- Holds the plastic floor of an underwater vehicle's hull at its distance below a plastic deck.
- Datum: the floor's upper face. The deck's underside lies 101 mm above it, and both are parallel.
- An M6 screw comes through each, on the pillar's axis, in a 6.6 mm hole. The upper one reaches 15 mm past the deck, the lower one up to 13.4 mm past the floor.
- Foam surrounds it, with a hole of Ø19.
- Worst load: four pillars, 42 mm apart across and 36 mm along the vehicle, share a 1,000 N pull along it, acting 27 mm below the floor's upper face.
- Fresh water and sea; 240 a year.

The pull sways four pillars at once. If their ends stay square, each bends with 250 N x 50.5 mm = 12.6 N m, and the overturning puts 1,000 x 77.5 / 36 / 2 = 1.1 kN along it.

Plain 16 mm bar of 6061-T6 would bear that, with 39 MPa in the chamfered end round its thread, but the plastic would not. The end face would press on polypropylene with about 142 mm², so at 7.6 MPa, and the bending would add 40 MPa at its edge, besides the screw's own clamping. The plastic yields at about 33 MPa, so the ends would not stay square.

So the pillar has a flange at its upper end, Ø34 and 6 mm thick, which holds it square to the deck. I count the lower end as a hinge. The flange then takes 250 N x 101 mm = 25.3 N m, and the overturning about the floor puts only 1,000 x 27 / 36 / 2 = 0.38 kN along each pillar. The flange presses on the deck about 12 mm from the axis, so the upper screw holds 25.3 / 0.012 = 2.1 kN, and 2.5 kN where the overturning pulls too. That presses the plastic with about 21 MPa at the flange's rim, and with 23 MPa on the 108 mm² under the screw's countersunk head. The upper screw is tightened to 2.5 N m, which clamps with about 2 kN, so the clamping alone stays below these figures. The metal has 60 MPa in the bar under the flange and about 95 MPa in the flange, and yields at about 240 MPa.

The foam comes over the pillar from below, and the 16 mm bar clears it by 1.5 mm all round. The foam's designer is asked to widen the top of each hole to Ø37, 8 mm deep, for the flange. Round the four pillars that take the pull, these recesses meet and run out through the foam's edge. The flanges there clear each other by 2 mm. Flanges and recesses cost the vehicle about 0.9 N of lift.

Both ends are tapped M6, 20 mm deep, more than either screw needs. The flange goes up: upside down it would stop the foam, so a mistake shows at once. Each vehicle's eight are alike, and a lathe makes the 240 a year from 35 mm bar. Three quarters of the bar become chips, but there is no second kind of pillar to make and keep.

The part in CadQuery (millimetres):

```python
"""Hull pillar."""

import cadquery as cq

THREAD_D, PITCH = 6, 1
LEAD_IN = 0.5
DECK_Z = 445
TAIL_Z = 340
HULL_WALL = 4
PILLAR_D, PILLAR_THREAD = 16, 20
FLANGE_D, FLANGE_T, FLANGE_ROOT_R = 34, 6, 1  # at the upper end; it spreads the tether's pull on the plastic deck
HULL_FLOOR = TAIL_Z + HULL_WALL

length = DECK_Z - HULL_FLOOR
under = length - FLANGE_T

post = (
    cq.Workplane("XZ")
    .lineTo(PILLAR_D / 2 - LEAD_IN, 0)
    .lineTo(PILLAR_D / 2, LEAD_IN)
    .lineTo(PILLAR_D / 2, under - FLANGE_ROOT_R)
    .tangentArcPoint((FLANGE_ROOT_R, FLANGE_ROOT_R), relative=True)
    .lineTo(FLANGE_D / 2 - LEAD_IN, under)
    .lineTo(FLANGE_D / 2, under + LEAD_IN)
    .lineTo(FLANGE_D / 2, length - LEAD_IN)
    .lineTo(FLANGE_D / 2 - LEAD_IN, length)
    .lineTo(0, length)
    .close()
    .revolve(360, (0, 0), (0, 1))
)

# Diameter and depth of the drilling under a tap.
drill_d, drill_depth = THREAD_D - PITCH, PILLAR_THREAD + 2 * PITCH

for end in (">Z", "<Z"):
    post = (
        post.faces(end)
        .workplane(origin=(0, 0, 0))
        .cboreHole(drill_d, THREAD_D, PILLAR_THREAD, drill_depth)
    )

result = post
```
